The outer length of a two-piece rail that guides a cutting machine's carriage. Datum: joint end x = 0, rail middle y = 0, underside z = 0; mm.

- Holds two 10 mm guide rods at y ±131.5, z 78, open to rollers outside. Rollers run to x 1462.
- One rod is pressed down with 1870 N in all, while a single roller lifts the other with up to 1425 N.
- Roller rims pass at y ±134; the carriage's plate passes at z 90.
- The neighbouring rail has two 6 mm dowels, 15 proud, at y ±93, z 57.
- A 12 x 12 rack, 1385 long, lies from x 0 with its underside at z 71 and its back at y 115. Its M4 screws are at y 110, x 55 to 1330, pitch 255.
- Brackets: M8 from below at x 32, 1388 and 1452, y ±60.
- Joint plates: M6 at x 47.5, 142.5 and 237.5, z 39, both sides. Bumper: M6 at x 1271, z 39, +y side.
- The outer end takes a screwed cover.
- Two people carry it. 800 a year.

The same section runs the whole length and carries seats, slots and screw ports, so I extrude it in 6063-T6 and saw it to 1500, 38 beyond the last roller centre. At about 10.4 kg/m it weighs some 16 kg.

The section is 266 wide, which leaves 1 mm to the roller rims, and 85 high, 5 under the carriage's plate. Each rod's seat reaches 1.5 past the rod's middle. The lips are rolled down on the rod, so it cannot come out sideways. There are 5 of metal under the rod but only 2 over it, so the 1425 N of lift is the case to test.

Walls are 3.2. The rack's ledge is 10 thick, to give its M4 screws thread. T-slots below and at the sides take the M8 and M6 nuts without drilling.

Four 5 mm ports run through the section. At the outer end they are tapped M6 for the cover. At the joint the upper two are reamed to 6.05, so the rail slips onto the dowels.

The part in CadQuery (millimetres):

```python
"""Short rail."""

from math import pi
import cadquery as cq

LEAD_IN = 0.4
ROD_D, ROD_LIP = 10, 1.5  # the seat's lips reach past the rod's middle and are rolled tight
MODULE = 1
TOOTH_PITCH = pi * MODULE
RACK_SIDE, RACK_SCREW_BACK = 12, 6
RAIL_RACK = (441, 6, 255)
RACK_BACK = RACK_SIDE - MODULE  # pitch line to back
RAIL_SHORT = 1500
RAIL_GAUGE, RAIL_DECK, RAIL_H, RAIL_ROD_Z, RAIL_WALL = 273, 65, 85, 78, 3.2
RAIL_ROD_Y = (RAIL_GAUGE - ROD_D) / 2
RAIL_HALF = RAIL_ROD_Y + ROD_LIP
RIB_Y, RIB_FOOT, LEDGE_Y, LEDGE_Z, LEDGE_T = 115, 68, 106, 71, 10
RAIL_WEB_Y, RAIL_PORT_Z, PORT_D, PORT_BOSS = 93, (9, 57), 5, 12
SIDE_SLOT_Z, SIDE_SLOT = 39, (6.5, 3, 13.5, 6)  # mouth, lip, width, depth; for M6
FOOT_SLOT_Y, FOOT_SLOT = 60, (8.5, 3, 17, 7)  # for M8
JOINT_DOWEL_D, JOINT_DOWEL_L, JOINT_PLAY = 6, 30, 0.05  # in the upper ports; they line up the rails' joint
RAIL_PITCH_Y = RIB_Y - RACK_BACK


def outline(corners, radius):
    """A face through the corners, rounded by one radius."""
    return cq.Sketch().polygon(corners + corners[:1]).vertices().fillet(radius)


def span(half):
    return -half, half


def rack_screws(teeth, screws, pitch):
    return [teeth * TOOTH_PITCH / 2 + (k - (screws - 1) / 2) * pitch for k in range(screws)]


def t_slot(slot, length):
    """A slot along the rail that opens downward at the origin, and the wall round it."""
    mouth, lip, width, depth = slot
    height = lip + depth + RAIL_WALL
    wall = cq.Workplane("YZ").center(0, height / 2).rect(width + 2 * RAIL_WALL, height).extrude(length)
    opening = (
        cq.Workplane("YZ")
        .polyline([
            (-mouth / 2, 0), (mouth / 2, 0), (mouth / 2, lip), (width / 2, lip),
            (width / 2, lip + depth), (-width / 2, lip + depth), (-width / 2, lip), (-mouth / 2, lip),
        ])
        .close()
        .extrude(length)
    )
    return wall, opening


RAIL_HALF_OUTLINE = [(RAIL_HALF, 0), (RAIL_HALF, RAIL_H), (RIB_Y, RAIL_H), (RIB_Y, LEDGE_Z), (LEDGE_Y, LEDGE_Z), (LEDGE_Y, RAIL_DECK)]
RAIL_OUTLINE = RAIL_HALF_OUTLINE + [(-y, z) for y, z in reversed(RAIL_HALF_OUTLINE)]
RAIL_PORTS = [(y, z) for y in span(RAIL_WEB_Y) for z in RAIL_PORT_Z]


def rail_profile(length):
    """Four cells, two ribs with the rod seats and a ledge for the rack, four T-slots and four screw ports."""
    w, inner = RAIL_WALL, RAIL_HALF - RAIL_WALL
    cells = [[(w / 2, w), (RAIL_WEB_Y - w / 2, w), (RAIL_WEB_Y - w / 2, RAIL_DECK - w), (w / 2, RAIL_DECK - w)],
             [(RAIL_WEB_Y + w / 2, w), (inner, w), (inner, RIB_FOOT), (RIB_Y + w, RIB_FOOT), (RIB_Y + w, LEDGE_Z - LEDGE_T), (RAIL_WEB_Y + w / 2, LEDGE_Z - LEDGE_T)]]
    rail = cq.Workplane("YZ").placeSketch(outline(RAIL_OUTLINE, 1)).extrude(length)
    for cell in cells:
        for side in (-1, 1):
            face = outline([(side * y, z) for y, z in cell], 1.5)
            rail = rail.cut(cq.Workplane("YZ").placeSketch(face).extrude(length))

    slots = [(SIDE_SLOT, (0, side * RAIL_HALF, SIDE_SLOT_Z), side * 90) for side in (-1, 1)]
    slots += [(FOOT_SLOT, (0, y, 0), 0) for y in span(FOOT_SLOT_Y)]
    for slot, place, angle in slots:
        wall, opening = (
            s.rotate((0, 0, 0), (1, 0, 0), angle).translate(place) for s in t_slot(slot, length)
        )
        rail = rail.union(wall).cut(opening)

    rail = rail.union(cq.Workplane("YZ").pushPoints(RAIL_PORTS).circle(PORT_BOSS / 2 + 0.5).extrude(length))
    rail = rail.cut(cq.Workplane("YZ").pushPoints(RAIL_PORTS).circle(PORT_D / 2).extrude(length))
    seats = [(y, RAIL_ROD_Z) for y in span(RAIL_ROD_Y)]
    return rail.cut(cq.Workplane("YZ").pushPoints(seats).circle(ROD_D / 2).extrude(length))


JOINT_PORTS = [(y, RAIL_PORT_Z[1]) for y in span(RAIL_WEB_Y)]

length = RAIL_SHORT

profile = rail_profile(length)

# the rack's screws, M4
profile = profile.cut(
    cq.Workplane("XY", origin=(0, 0, LEDGE_Z))
    .pushPoints([(x, RAIL_PITCH_Y + RACK_SCREW_BACK) for x in rack_screws(*RAIL_RACK)])
    .circle(4 / 2)
    .extrude(-LEDGE_T)
)

# the ports at the free end, M6
profile = profile.cut(
    cq.Workplane("YZ", origin=(length, 0, 0)).pushPoints(RAIL_PORTS).circle(6 / 2).extrude(-16)
)

# the dowels of the joint, free in the short rail
dowel_r = (JOINT_DOWEL_D + JOINT_PLAY) / 2
dowel_depth = JOINT_DOWEL_L / 2 + 1
for y, z in JOINT_PORTS:
    profile = profile.cut(
        cq.Workplane("XY", origin=(0, y, z))
        .polyline([(0, 0), (0, dowel_r + LEAD_IN), (LEAD_IN, dowel_r), (dowel_depth, dowel_r), (dowel_depth, 0)])
        .close()
        .revolve(360, (0, 0, 0), (1, 0, 0))
    )

result = profile
```
